A 9 kg bench liquid dispenser needs a base frame that carries its units, keeps fingers off 230 V parts and lets heat and stray liquid out; 1,000 are needed a year. Measured from the machine's middle (x forward, y right) and up from the bench (z), four feet 12 mm high stand at x -140 and 133, y ±152; a drive plate with 5 kg on it rests at z 66 and is held at x -125 and -40, y ±161; a deck, with 347 mm of width and x -161 to 156 free inside, is screwed on from below at x -85, 25 and 120, y ±161. The rear takes a mains inlet of 47.5 x 27.5 mm at y 135, z 40, and the sockets of a 100 x 130 mm circuit board centred at x -107.5, y 35, which must slide 15 mm forward and then come out downward. Its USB socket needs 14 x 13 mm at y 70, z 28, its serial socket 32 x 14 mm at y 25, z 28.5. The board stands on a cover that closes the floor from below, held by M4 screws at x -140 and -51, y -41 and 111. The floor also carries the mains power supply, on four M3 screws 77 mm (x) by 105 mm (y) apart round x 75, y 60, and an M4 earth stud at x -75, y 142. The transport lock, which holds the pump while the machine is shipped, is kept on the rear wall by two M3 screws at y -102.75 and -77.25, z 36.5. The end of a stop screw M4 stands 4 mm out below the drive plate at x 6, y 152.2.

The frame is a shallow box with many holes, so I laser cut it from 1.5 mm DC01 and fold it to an inside radius of 1.5 mm. The side walls end in inward flanges 19 mm wide, whose tops lie at z 66 for the drive plate. A quarter of 50 N, 10.8 mm from the wall, on a strip 30 mm wide gives 12.5 x 10.8 / 11.3 = 12 MPa.

The box is 345 mm wide, 1 mm clear of the deck on each side. Nine upright slots a side, 3 x 27 mm, let air through beside the circuit board but no finger.

The floor opening is 109 x 136 mm and starts at x -150, so the board passes once it has slid forward. Holes of 8 mm under the deck's screws admit a screwdriver, and three more drain the floor. The rear wall carries the cut-outs for inlet and sockets.

CAD program (build123d, mm):

```python
"""Chassis."""

from build123d import *

UP = (0, 0, 1)
DOWN = (0, 0, -1)
FRONT = (1, 0, 0)
SIDES = (-1, 1)
CUT = Mode.SUBTRACT
DECK_BOSSES = [(x, s * 161) for x in (-85, 25, 120) for s in SIDES]
SHEET_T, FLOOR_Z, CHASSIS_X, CHASSIS_W, FLANGE_Z, FLANGE_W, FLANGE_X = 1.5, 12, (-160, 148), 345, 66, 19, (-140, 140)
FLOOR_TOP, FRONT_X, FRONT_Z = FLOOR_Z + SHEET_T, 155, 32  # no finger passes between the front wall and the deck's nose
DRAINS = [(15, y) for y in (-100, -20, 60)]
VENT_X, VENT_Z, VENT_PITCH, VENTS, VENT = -89, 44, 10, 9, (3, 27)
FEET = [(x, s * 152) for x in (-140, 133) for s in SIDES]
BASE_T = 4
BASE_Z = FLANGE_Z + BASE_T
BASE_SCREWS = [(x, s * 161) for x in (-125, -40) for s in SIDES]
SUPPLY_AT = (75, 60)
SUPPLY_HOLES = (77, 105)
INLET_AT, EARTH_AT = (135, 40), (-75, 142)  # a land of 14 round the earth stud is kept bare of paint
BOARD_AT, BOARD, STANDOFF = (-107.5, 35), (100, 130), 10
COVER_Z = FLOOR_Z - SHEET_T
SERVICE_X = (-150, -41)
SERVICE_W = BOARD[1] + 6
COVER_SCREWS = [(x, BOARD_AT[1] + s * (SERVICE_W / 2 + 8)) for x in (-140, -51) for s in SIDES]
BOARD_Z = COVER_Z + STANDOFF
USB_Y, SERIAL_Y = 35, -10  # from the board's middle
SUPPLY_SCREWS = [(SUPPLY_AT[0] + sx * SUPPLY_HOLES[0] / 2, SUPPLY_AT[1] + sy * SUPPLY_HOLES[1] / 2) for sx in SIDES for sy in SIDES]
RAIL_H = 13
CARRIAGE_L = 45.4
SLIDE_Z = BASE_Z + RAIL_H
PLATE_TRAVEL = (-143, 9)
PLATE_RAIL_X = -2
STOP_D = 9
SADDLE_T = 4
CARRIER_AT = (91, 74, SLIDE_Z + SADDLE_T)
CARRIER_T = 7
ARM_Y = 42
SADDLE_Y = CARRIER_AT[1] + ARM_Y
PLATE_STOPS = [(PLATE_RAIL_X + 8, SADDLE_Y + t + s * (CARRIAGE_L + STOP_D) / 2) for s, t in zip(SIDES, PLATE_TRAVEL)]
LIFT_TRAVEL = 24
PUMP_AT = (40, -83, 150)
NOSE_Y = 54.5
NOSE_Z = -3
LOCK_SEAT = (-6.5, NOSE_Y, NOSE_Z - 2.5)  # the transport lock's thread


def at(way, points):
    """Places whose z axis points that way."""
    return [Plane(p, x_dir=UP if way[2] == 0 else FRONT, z_dir=way).location for p in points]


def level(points, z):
    return [(x, y, z) for x, y in points]


def both(size):
    return -size / 2, size / 2


def slab(x, y, z, r=0, taper=0, mode=Mode.ADD):
    """A block between the given limits, with upright corners of radius r; it narrows from z[0] to z[1] by taper."""
    face = Face.make_rect(x[1] - x[0], y[1] - y[0], Plane((sum(x) / 2, sum(y) / 2, z[0]), FRONT, UP if z[1] > z[0] else DOWN))
    extrude(face.fillet_2d(r, face.vertices()) if r else face, abs(z[1] - z[0]), taper=taper, mode=mode)


def rod(d, z, d_end=None, mode=Mode.ADD):
    """A cylinder or cone from z[0] to z[1] at the open locations."""
    with Locations(at(UP if z[1] > z[0] else DOWN, [(0, 0, z[0])])):
        if d_end:
            Cone(d / 2, d_end / 2, abs(z[1] - z[0]), align=(Align.CENTER, Align.CENTER, Align.MIN), mode=mode)
        else:
            Cylinder(d / 2, abs(z[1] - z[0]), align=(Align.CENTER, Align.CENTER, Align.MIN), mode=mode)


def holes(places, d, depth):
    with Locations(places):
        rod(d, (0, -depth), mode=CUT)


def folded(plane, points, t, span):
    """A strip of thickness t along the middle line through points, bent to an inside radius of t."""
    with BuildSketch(plane.offset(span[0])) as section:
        with BuildLine():
            FilletPolyline(points, radius=1.5 * t)
        trace(line_width=t)
    extrude(section.sketch, span[1] - span[0], plane.z_dir)


PORTS = [(INLET_AT, (47.5, 27.5)), ((BOARD_AT[1] + USB_Y, BOARD_Z + 7.5), (14, 13)), ((BOARD_AT[1] + SERIAL_Y, BOARD_Z + 8), (32, 14))]
FLOOR_HOLES = [(FEET + COVER_SCREWS, 5.4), (SUPPLY_SCREWS, 3.4), ([EARTH_AT], 4), (DECK_BOSSES + DRAINS, 8)]
SERVICE_Y = (BOARD_AT[1] - SERVICE_W / 2, BOARD_AT[1] + SERVICE_W / 2)
FLANGE_HOLES = [(BASE_SCREWS, 5.4), (DECK_BOSSES, 4), (PLATE_STOPS[1:], 8)]
LOCK_T = 2
LOCK_Y = -90
LOCK_THREADS = [(s * 32, -33) for s in SIDES]
LOCK_PITCH = CARRIER_AT[0] + LOCK_THREADS[0][0] - PUMP_AT[0] - LOCK_SEAT[0]
LOCK_H = PUMP_AT[2] - LIFT_TRAVEL + LOCK_SEAT[2] - CARRIER_AT[2] - CARRIER_T
LOCK_SCREWS = [(LOCK_Y + y, FLOOR_Z - LOCK_T + LOCK_H) for y in both(LOCK_PITCH)]

t, half = SHEET_T, CHASSIS_W / 2
y, low, high = half - t / 2, FLOOR_Z + t / 2, FLANGE_Z - t / 2
with BuildPart() as chassis:
    folded(Plane.YZ, [(-y, high - 1.5 * t), (-y, low), (y, low), (y, high - 1.5 * t)], t, (CHASSIS_X[0] + 3 * t, CHASSIS_X[1] - 3 * t))
    folded(Plane.XZ, [(CHASSIS_X[0] + t / 2, FLANGE_Z), (CHASSIS_X[0] + t / 2, low), (FRONT_X - t / 2, low), (FRONT_X - t / 2, FRONT_Z)], t, both(CHASSIS_W - 6 * t))
    for s in SIDES:
        folded(Plane.YZ, [(s * y, VENT_Z), (s * y, high), (s * (half - FLANGE_W), high)], t, FLANGE_X)
        slab(CHASSIS_X, (s * y - t / 2, s * y + t / 2), (FLOOR_Z + 3 * t, FLANGE_Z - 3 * t))
    with BuildSketch(Plane.XZ):
        with Locations((VENT_X, VENT_Z)), GridLocations(VENT_PITCH, 1, VENTS, 1):
            SlotOverall(VENT[1], VENT[0], rotation=90)
    extrude(amount=half, both=True, mode=CUT)
    with BuildSketch(Plane.YZ.offset(CHASSIS_X[0])):
        for middle, size in PORTS:
            with Locations(middle):
                RectangleRounded(*size, 1)
        with Locations(LOCK_SCREWS):
            Circle(2.1)
    extrude(amount=t, mode=CUT)
    slab(SERVICE_X, SERVICE_Y, (FLOOR_Z, FLOOR_TOP), 2, mode=CUT)
    for z, table in ((FLOOR_TOP, FLOOR_HOLES), (FLANGE_Z, FLANGE_HOLES)):
        for points, d in table:
            holes(level(points, z), d, t)

result = chassis.part
```
